Behind a small outdoor motor sit its terminals and a sensor board, and they need a watertight lid that also carries the lead (IP65, 3,000 a year). Measured from the motor's rear face, which is 63 mm across: a spigot of 56 mm, 5 mm high, carries a 53 x 2 O-ring; the board is 49 mm wide; the terminals' sleeves reach 18.5 mm; and two M4 threaded standoffs end at 31 mm, 18.5 mm either side of centre. The lead leaves in the middle through a gland with an M12 x 1.5 thread 8 mm long, and its cores need room to bend behind the terminals. M4 sealing washers 1 mm thick go under the screw heads.

A round cup with three holes is quick to turn from bar, and aluminium 6061-T6 is light and takes the gland's thread. It is painted black.

The bore is 56 mm, to slide over the spigot and its O-ring, and the outside is 60 mm, which leaves a 2 mm wall. A plain 0.5 mm chamfer at 45° would open the mouth to 57 mm, no wider than the O-ring itself (53 + 2 x 2 mm), and could nip it. The mouth therefore has a lead-in 1.2 mm long at 30° to the axis, which opens to 57.4 mm, with its inner edge rounded to 0.5 mm; the wall thins to 1.3 mm at the very mouth. The end is 8 mm thick, as long as the gland's thread.

The cover seats on the standoffs, not on the motor. Its mouth therefore stops 0.3 mm short of the motor's face, so the screws pull it against one stop only; the O-ring on the spigot seals whatever that gap is. Inside, 12.5 mm stay free behind the terminal sleeves for the cores to bend.

The two screw heads sit in counterbores 8 mm wide and 5 mm deep, which also hold the sealing washers, with 3 mm of metal beneath. A rim 2.5 mm high runs round the rear face.

CAD program (CadQuery, mm):

```python
"""Rear cover. z points rearward, and the motor's rear face, from which the brief measures, lies at z = 185 (SHIELD_END)."""

import math
import cadquery as cq

EDGE = 0.5
CLEARANCE = {4: 4.3, 5: 5.5, 8: 9, 10: 11, 12: 13.5, 16: 17.5}
COUNTERBORE = {4: 8, 5: 9.5, 8: 14, 10: 17}
SHIELD_END = 185
COVER_D, COVER_END, COVER_RIM_D, COVER_RIM, COVER_ROUND = 60, 224, 56, 2.5, 1.5
COVER_BORE = 56
COVER_RAMP, COVER_RAMP_ANGLE = 1.2, 30  # lead-in that opens wider than the O-ring
COVER_FLOOR = 8
COVER_CIRCLE = 37
COVER_COUNTERBORE_DEPTH = 5
COVER_GAP = 0.3  # the cover seats on its standoffs, clear of the motor's rear face
GLAND_D = 12

r, bore, mouth, face, floor = COVER_D / 2, COVER_BORE / 2, SHIELD_END + COVER_GAP, COVER_END, COVER_END - COVER_FLOOR
ramp = COVER_RAMP * math.tan(math.radians(COVER_RAMP_ANGLE))

cover = (
    cq.Workplane("XZ")
    .polyline([(bore + ramp, mouth), (r, mouth), (r, face + COVER_RIM), (COVER_RIM_D / 2, face + COVER_RIM), (COVER_RIM_D / 2, face),
               (GLAND_D / 2, face), (GLAND_D / 2, floor), (bore, floor), (bore, mouth + COVER_RAMP)])
    .close()
    .revolve(360, (0, 0, 0), (0, 1, 0))
)
cover = cover.edges(">Z").edges(cq.selectors.RadiusNthSelector(-1)).fillet(COVER_ROUND)
cover = cover.edges("%CIRCLE").filter(lambda e: abs(e.Center().z - (mouth + COVER_RAMP)) < 1e-3).fillet(EDGE)
cover = (
    cover.copyWorkplane(cq.Workplane("XY", origin=(0, 0, face)))
    .pushPoints([(0, COVER_CIRCLE / 2), (0, -COVER_CIRCLE / 2)])
    .cboreHole(CLEARANCE[4], COUNTERBORE[4], COVER_COUNTERBORE_DEPTH)
)

result = cover
```
